This cover closes the back, sides and top of a travelling robot head that holds a warm stepper motor and a belt. Datum: the middle of the head's rear lower edge; y runs forward. The frame is 95.8 wide and 105 deep, and its pulleys reach 236 high. It has M3 threads in both sides at y 24 and 88, z 4 and 208. The carriage that bears the head is bolted to its back up to z 130. Cables enter the back through a slot 17 wide, from z 84 to 180. A chain bracket is screwed over the cover with M4 at x 10 and 30, z 194, and a tube clip on top at x −20, y 14. A separate front cover, with its face at y 105 to 106, begins just beyond y 94. The cover comes off upward for service. 200 a year.

One sheet can wrap three sides and the top, so I cut it from 1 mm DC01, fold it and paint it. Inside it is 96 wide, 0.2 more than the frame, and its top stands at 237, which is 1 mm above the pulleys.

The back reaches down only to z 139, which clears the carriage and lets the whole cover lift straight off once its screws and the chain bracket are removed. A notch 21 wide continues the cable slot up to z 182. It is 2 mm wider on each side, so the cables rest against the thick frame and not on a sheet edge.

The motor's heat leaves through two columns of eight slots in each side, 29 x 3 mm. The sides stop at y 94, while the top runs on to 106 and covers the front's upper edge. Eight M3 screws hold the sides. Sheet this thin would bend in a tumbler, so the blank is brushed on both faces before folding.

The part in CadQuery (millimetres):

```python
"""Head cover."""

import cadquery as cq

SEAM = 0.2
EDGE_BREAK = 0.25  # on cut edges that a hand meets; sheet too large to tumble is brushed on both faces before it is folded
HEAD_W = 96
HEAD_D = 105
HEAD_H = 238
HEAD_SHEET = 1
HEAD_VENT_Y, HEAD_VENT_Z, HEAD_VENT_L, HEAD_VENT_W, HEAD_VENT_PITCH = 48, 172, 29, 3, (38, 8)
HEAD_COVER_SCREW_YS = (24, 88)
HEAD_COVER_Z = 139
PLATE = 8
BODY_H = 196
TOP_Z = PLATE + BODY_H
WAY_W, WAY_ZS = 17, (84, 180)  # cable way in the head's back
BRACKET_X = 20
BRACKET_SCREWS = 20
BRACKET_SCREW_Z = 194
CLEAR = {3: 3.4, 4: 4.5, 5: 5.5, 6: 6.6, 8: 9}


def pair(spacing, middle=0):
    return middle - spacing / 2, middle + spacing / 2


def slab(xs, ys, zs):
    middle = (sum(xs) / 2, sum(ys) / 2, sum(zs) / 2)
    return cq.Workplane(origin=middle).box(xs[1] - xs[0], ys[1] - ys[0], zs[1] - zs[0])


def break_cut_edges(sheet, t, size, in_seam):
    """Chamfers the outline and the cut-outs of a sheet on both faces."""
    def across(edge):
        return abs(edge.Length() - t) < 0.001

    def is_cut(face):
        narrow = 2 * face.Area() < t * face.outerWire().Length()
        return narrow and len([e for e in face.Edges() if across(e)]) > 1  # round holes are drawn square

    cuts = [f for f in sheet.faces().vals() if is_cut(f)]
    seams = [f for f in cuts if in_seam(f.Center())]
    edges = [e for f in cuts if not in_seam(f.Center()) for e in f.Edges() if not across(e)]
    sheet = sheet.newObject(edges).chamfer(size)
    for face in seams:  # where two flanges meet at a box corner, each is chamfered up to the root of its bend
        normal = face.normalAt()
        square = cq.Workplane(obj=cq.Solid.extrudeLinear(face, normal * -t))
        rim = (
            square.faces(cq.selectors.DirectionMinMaxSelector(normal))
            .edges()
            .filter(lambda e: not across(e))
            .chamfer(size)
        )
        sheet = sheet.cut(square.cut(rim))
    return sheet


HEAD_SCREW_ZS, HEAD_SEAM_Y = (PLATE / 2, TOP_Z + PLATE / 2), 94
TUBE_CLIP_AT = (-20, 14)

half, rear, corner = HEAD_W / 2 + HEAD_SHEET, -HEAD_SHEET, 2 * HEAD_SHEET

# each sheet is bent at an inner radius of one thickness
sides = (
    slab(pair(2 * half), (rear, HEAD_SEAM_Y), (0, HEAD_H - corner))
    .edges("|Z and <Y").fillet(2 * HEAD_SHEET)
    .cut(
        slab(pair(HEAD_W), (0, HEAD_SEAM_Y), (0, HEAD_H - corner))
        .edges("|Z and <Y").fillet(HEAD_SHEET)
    )
)
top = (
    slab(pair(2 * (half - corner)), (rear, HEAD_D + HEAD_SHEET), (HEAD_COVER_Z, HEAD_H))
    .edges("|X and <Y and >Z").fillet(2 * HEAD_SHEET)
    .cut(
        slab(pair(2 * (half - corner)), (0, HEAD_D + HEAD_SHEET), (HEAD_COVER_Z, HEAD_H - HEAD_SHEET))
        .edges("|X and <Y and >Z").fillet(HEAD_SHEET)
    )
)
cover = sides.union(top)
cover = cover.cut(slab(pair(2 * half), (rear, corner), (0, HEAD_COVER_Z)))  # open toward the carriage

way = slab(pair(WAY_W + 4), (rear, 0), (WAY_ZS[0], WAY_ZS[1] + 2)).edges("|Y").fillet(8)
cover = cover.cut(way)  # its edge stands back from the cables

vents = (
    cq.Workplane("YZ", origin=(0, HEAD_VENT_Y, HEAD_VENT_Z))
    .rarray(*HEAD_VENT_PITCH, 2, 8)
    .slot2D(HEAD_VENT_L, HEAD_VENT_W)
    .extrude(half, both=True)
)
cover_screws = (
    cq.Workplane("YZ", origin=(-half, 0, 0))
    .pushPoints([(y, z) for y in HEAD_COVER_SCREW_YS for z in HEAD_SCREW_ZS])
    .circle(CLEAR[3] / 2)
    .extrude(2 * half)
)
bracket_screws = (
    cq.Workplane("XZ")
    .pushPoints([(x, BRACKET_SCREW_Z) for x in pair(BRACKET_SCREWS, BRACKET_X)])
    .circle(CLEAR[4] / 2)
    .extrude(HEAD_SHEET)
)
tube_clip = (
    cq.Workplane("XY", origin=(0, 0, HEAD_H))
    .pushPoints([TUBE_CLIP_AT])
    .circle(CLEAR[4] / 2)
    .extrude(-HEAD_SHEET)
)
cover = cover.cut(vents).cut(cover_screws).cut(bracket_screws).cut(tube_clip)

result = break_cut_edges(cover, HEAD_SHEET, EDGE_BREAK, lambda p: HEAD_H - p.z < corner + SEAM and p.y < HEAD_D)
```
